A folding drone arm is locked by a hand-turned collar that travels along the arm. Your piece gives the collar its thread on the arm.

The arm is a plain carbon tube, 25 mm outside, with a 1 mm wall that must not be drilled or cut here. The collar has an M30 x 1.5 internal thread in a recess 16.5 mm deep, measured from its open end. The last 2.5 mm before the recess's floor are a thread relief. The floor has a 25.2 mm bore that slides on the tube.

From locked, the collar must back off 10.5 mm, then stop, and stay on the thread over all of that travel. A firm hand gives about 2 N m, or some 330 N along the tube. Expect dew and dust. Yearly need: 160.

The tube can't be threaded or drilled, so the thread goes on a separate ring, glued in place. I turn it from 6061 and anodise it. A 25.1 mm bore leaves 0.05 mm all round for the glue. Under the M30 x 1.5 thread about 1.5 mm of wall remains.

The length is 8 mm. Glued so that 6 mm stand in the collar when it is locked, it has more than three full turns engaged. After 10.5 mm of travel its end meets the recess's floor, since 6 + 10.5 = 16.5, and that is the stop. There 5.5 mm still lie in thread beyond the relief, so the collar stays on over its whole travel.

The glue area is π x 25 x 8 = 628 mm², so 330 N gives about 0.5 MPa in shear. A 1 mm chamfer on the end that enters the collar starts the thread.

CAD program (build123d, mm):

```python
"""Lock bush. Glued on the tube. The collar never leaves its thread, and stops against its end 10.5 mm from locked."""

from build123d import *

TUBE_D = 25
THREAD_D = 30
BUSH_L, BUSH_BORE = 8, TUBE_D + 0.1
ON_FLOOR = (Align.CENTER, Align.CENTER, Align.MIN)


def bosses(points, diameter, start, end, plane=Plane.XY, mode=Mode.ADD):
    """Round bosses between two levels of a plane."""
    circles = [plane.offset(start) * Pos(*at) * Face(Wire.make_circle(diameter / 2)) for at in points]
    extrude(Compound(circles), end - start, dir=plane.z_dir, mode=mode)


def holes(points, diameter, start, end, plane=Plane.XY):
    bosses(points, diameter, start, end, plane, Mode.SUBTRACT)


CENTRE = [(0, 0)]


def tube(outside, bore, length):
    with BuildPart() as piece:
        Cylinder(outside / 2, length, align=ON_FLOOR)
        holes(CENTRE, bore, 0, length)
    return piece.part


with BuildPart() as bush:
    add(tube(THREAD_D, BUSH_BORE, BUSH_L))
    chamfer(bush.edges().filter_by(GeomType.CIRCLE).group_by(Axis.Z)[0].sort_by(SortBy.RADIUS)[-1], 1)

result = bush.part
```
